- Leads water from a mixer body to the bath, and closes the body from below.
- Datum: the centre of the body's underside, a round face 25.9 mm across.
- Socket going up: 19 mm bore to 6.2 mm, then 18 mm to 18.5 mm. An M4 set screw enters from the rear at 4 mm; its tip stops 7.5 mm from the axis.
- The diverter's soft seal, 14.5 mm across, needs a flat seat 18 mm up. Its 10.8 mm guide passes 7.5 mm down through that seat.
- Mouth: centred 90 mm forward and 58 mm down, facing down. It holds a flow straightener, 35.8 x 11.8 x 6 mm, fixed by an M3 screw.
- 1,000 kPa on the plug when the seat is shut; bath flow 25 L/min, 75 °C.
- Polished, traditional look; 2,000 a year.

The passage goes from round to wide and flat through two bends, which no drill can follow. The spout is therefore investment cast in CC754S brass round a core, and only its joints are machined.

**Outside:** 26 mm round at the top to match the body, becoming 42 x 18 mm at the mouth. Walls are about 3 mm or more and thicken to 7.5 mm at the top, where the plug joins.

**Plug:** 18 mm long, so its end face is the diverter's seat and no separate seat is needed. The 11 mm bore guides the shuttle and leaves a land for the seal. An O-ring groove lies 13.5 mm up, on the narrower step, so the ring clears the tapped hole.

**Holding:** the set screw enters a 4.2 mm hole. It points the spout forward and carries 254 N at 1,000 kPa, about 29 MPa.

**Mouth:** a 36 x 12 mm pocket, 6 mm deep, takes the straightener, with a side hole for its screw. The outside is polished and chromed.

CAD program (FreeCAD, mm):

```python
"""Spout."""

import math

import FreeCAD as App
import Part
from FreeCAD import Vector

AXIS_Z = 848
BODY_Y = -120
OUTLET_Z, REACH = 760, 210  # of the spout's mouth
EDGE = 0.5
RING_LEAD = 0.4
RING_GAP = 1.25
PLUG_D = 19
PLUG_PLAY = 0.06
PLUG_SEAL_D, PLUG_STEP, GROOVE_W = 18, 6.2, 2.15  # stepped, so that the O-ring clears the tapped hole
LOCK_Z = 4
LOCK_SEAT = 4.2
LOCK_R = 7.5
COLUMN_FOOT = -30  # height of the body's underside, from the body's middle
SEAT_BORE = 11
SEAT_Z = 12
SEAT_PLUG, SEAT_RING = -COLUMN_FOOT - SEAT_Z, 13.5  # the end of its plug is the diverter's bath seat
SPOUT_TOP = AXIS_Z + COLUMN_FOOT
SPOUT_DROP, SPOUT_OUT = SPOUT_TOP - OUTLET_Z, REACH + BODY_Y
SPOUT_RUN_Z, THROAT_R, NOSE_R = -37, 34, 14
SPOUT_ROWS = [(0, 26, 26, 12.9, 8), (0.05, 26, 26, 12.9, 6.5), (0.13, 26.5, 25.5, 12.5, 5), (0.23, 28, 24, 11.5, 3.5),
              (0.34, 30, 22, 10.5, 3), (0.44, 32.5, 20, 9.5, 3), (0.55, 35, 18.5, 8.5, 3), (0.65, 37.5, 18, 8, 3), (0.75, 40, 18, 7.5, 3),
              (0.81, 41, 18, 7, 3.2), (0.86, 41.5, 18, 6.5, 3.5), (0.92, 42, 18, 6, 3.7), (0.96, 42, 18, 6, 3.7), (1, 42, 18, 6, 3.7)]
GRID_W = 36
GRID_D = 12
GRID_R = 3.5
GRID_H = 6
GRID_SCREW_D = 3


def step(d, z0, z1):
    """A round step on the Z axis."""
    return Part.makeCylinder(d / 2, z1 - z0, Vector(0, 0, z0))


def plug(length, ring):
    """A stepped shank with an O-ring groove, up from its shoulder at the origin."""
    z0, z1 = ring - GROOVE_W / 2, ring + GROOVE_W / 2
    groove = step(2 * PLUG_D, z0, z1).cut(step(PLUG_SEAL_D - 2 * RING_GAP, z0, z1))
    shank = step(PLUG_SEAL_D - PLUG_PLAY, 0, length)
    shank = shank.makeChamfer(RING_LEAD, [e for e in shank.Edges if e.BoundBox.ZMin > length / 2])
    return shank.fuse(step(PLUG_D - PLUG_PLAY, 0, PLUG_STEP - EDGE)).cut(groove)


def rounded_rect(width, depth, r):
    """A rectangle with round corners, centred on the origin."""
    x, y = width / 2, depth / 2
    m = r * (1 - math.sqrt(0.5))
    curves = [
        Part.LineSegment(Vector(r - x, -y), Vector(x - r, -y)),
        Part.Arc(Vector(x - r, -y), Vector(x - m, m - y), Vector(x, r - y)),
        Part.LineSegment(Vector(x, r - y), Vector(x, y - r)),
        Part.Arc(Vector(x, y - r), Vector(x - m, y - m), Vector(x - r, y)),
        Part.LineSegment(Vector(x - r, y), Vector(r - x, y)),
        Part.Arc(Vector(r - x, y), Vector(m - x, y - m), Vector(-x, y - r)),
        Part.LineSegment(Vector(-x, y - r), Vector(-x, r - y)),
        Part.Arc(Vector(-x, r - y), Vector(m - x, m - y), Vector(r - x, -y)),
    ]
    return Part.Wire([curve.toShape() for curve in curves])


def point_on(line, t):
    """The point and the direction at the fraction t of the line's length."""
    length = t * sum(edge.Length for edge in line)
    for edge in line:
        if length <= edge.Length + 1e-6:
            break
        length -= edge.Length
    first, last = edge.ParameterRange
    at = first + (last - first) * min(length / edge.Length, 1)
    return edge.valueAt(at), edge.tangentAt(at)


def spout_form(inside=False):
    """The spout's outside or its water way: round at the top, wide and flat at the mouth."""
    c = math.sqrt(0.5)
    throat_z = SPOUT_RUN_Z + THROAT_R
    nose_y, nose_z = NOSE_R - SPOUT_OUT, SPOUT_RUN_Z - NOSE_R
    throat_start, throat_end = Vector(0, 0, throat_z), Vector(0, -THROAT_R, SPOUT_RUN_Z)
    nose_start, nose_end = Vector(0, nose_y, SPOUT_RUN_Z), Vector(0, -SPOUT_OUT, nose_z)
    line = [
        Part.LineSegment(Vector(0, 0, 0), throat_start).toShape(),
        Part.Arc(throat_start, Vector(0, THROAT_R * (c - 1), throat_z - THROAT_R * c), throat_end).toShape(),
        Part.LineSegment(throat_end, nose_start).toShape(),
        Part.Arc(nose_start, Vector(0, nose_y - NOSE_R * c, nose_z + NOSE_R * c), nose_end).toShape(),
        Part.LineSegment(nose_end, Vector(0, -SPOUT_OUT, -SPOUT_DROP)).toShape(),
    ]
    sections = []
    for t, width, depth, r, wall in SPOUT_ROWS:
        less = wall if inside else 0
        point, tangent = point_on(line, t)
        across = Vector(1, 0, 0)
        section = rounded_rect(width - 2 * less, depth - 2 * less, r - less)
        section.Placement = App.Placement(point, App.Rotation(across, tangent.cross(across), tangent, "ZXY"))
        sections.append(section)
    return Part.makeLoft(sections, True, False, False, 8)


lock_seat = Part.makeCylinder(LOCK_SEAT / 2, PLUG_D - LOCK_R, Vector(0, LOCK_R, LOCK_Z), Vector(0, 1, 0))
grid_screw = Part.makeCylinder(
    GRID_SCREW_D / 2, GRID_W, Vector(0, -SPOUT_OUT, GRID_H / 2 - SPOUT_DROP), Vector(-1, 0, 0)
)
grid_seat = Part.makeBox(
    GRID_W, GRID_D, GRID_H, Vector(-GRID_W / 2, -SPOUT_OUT - GRID_D / 2, -SPOUT_DROP)
)
grid_seat = grid_seat.makeFillet(GRID_R, [e for e in grid_seat.Edges if e.BoundBox.ZLength > GRID_H / 2])

spout = (
    spout_form()
    .cut(spout_form(inside=True))
    .fuse(plug(SEAT_PLUG, SEAT_RING))
    .cut(step(SEAT_BORE, -LOCK_Z, SEAT_PLUG))
    .cut(lock_seat)
    .cut(grid_screw)
    .cut(grid_seat)
)

result = spout
Part.show(result)
```
